- One of two jaws of a small gripper that lifts cups and bottles up to 0.5 kg. The yearly need is four.
- Datum: the pivot on the driving crank; x runs toward the tip, and the hand's middle lies toward -y.
- A second pivot, on a parallel link, is at x 24, y -8 mm. Crank and link turn on 4 mm shoulder screws with an M3 thread 7 mm long, which screw into this part.
- With the jaws shut, the crank pivot stands 19.75 mm from the hand's middle, and the two pads just touch there.
- The pad, with its force film, is 22 mm long, 8 mm wide and 6.5 mm thick. It is glued on at the tip.
- If the servo stalls at its peak with the jaws wide open, the pad is pushed with up to 57 N.

The pad's seat follows from the shut position: 19.75 - 6.5 = 13.25 mm inside the crank pivot. Everything else is the shortest way from two pivots to that seat.

I cut the outline by laser from 8 mm 6061-T6. The thickness matches the pad's width and gives the pivot screws' 7 mm of thread full depth. As the profile is flat, the same piece turned over serves the other side.

The tip ends at x = 62 mm, so the 22 mm pad has 2 mm of seat behind it. The finger tapers to 4 mm at the tip, to reach in beside a cup.

The highest stress is just ahead of the link's boss, where the finger is 7.4 mm deep. 57 N acts 24 mm from there, which is 1.4 N m, or about 19 MPa. Both M3 holes are drilled and tapped after cutting, as they set how parallel the jaws stay.

The part in CadQuery (millimetres):

```python
"""Finger. Origin: the pivot on the crank."""

import math
import cadquery as cq

SECTOR_MODULE = 2
SECTOR_TEETH = 14
SECTOR_Y = SECTOR_MODULE * SECTOR_TEETH / 2
CRANK_L = 55
LINK_OFFSET = (24, -8)
GRIP_SHUT = 6
FINGER_T, FINGER_L, FINGER_TIP = 8, 62, 4
PAD_L = 22
PAD_T = 6
FILM_T = 0.5
JAW_Y = round(SECTOR_Y + CRANK_L * math.sin(math.radians(GRIP_SHUT)) - PAD_T - FILM_T, 2)


heel, (knuckle_x, knuckle_y) = FINGER_L - PAD_L - 2, LINK_OFFSET
link = (
    cq.Workplane("XY")
    .center(knuckle_x / 2, knuckle_y / 2)
    .slot2D(math.hypot(knuckle_x, knuckle_y) + 9, 9, math.degrees(math.atan2(knuckle_y, knuckle_x)))
    .extrude(FINGER_T / 2, both=True)
)
finger = (
    cq.Workplane("XY")
    .polyline([
        (knuckle_x - 2, knuckle_y - 3),
        (heel, -JAW_Y),
        (FINGER_L, -JAW_Y),
        (FINGER_L, FINGER_TIP - JAW_Y),
        (knuckle_x + 1, knuckle_y + 4),
    ])
    .close()
    .extrude(FINGER_T / 2, both=True)
    .union(link)
    .faces(">Z")
    .workplane(origin=(0, 0, 0))
    .pushPoints([(0, 0), LINK_OFFSET])
    .hole(3)
)

result = finger
```
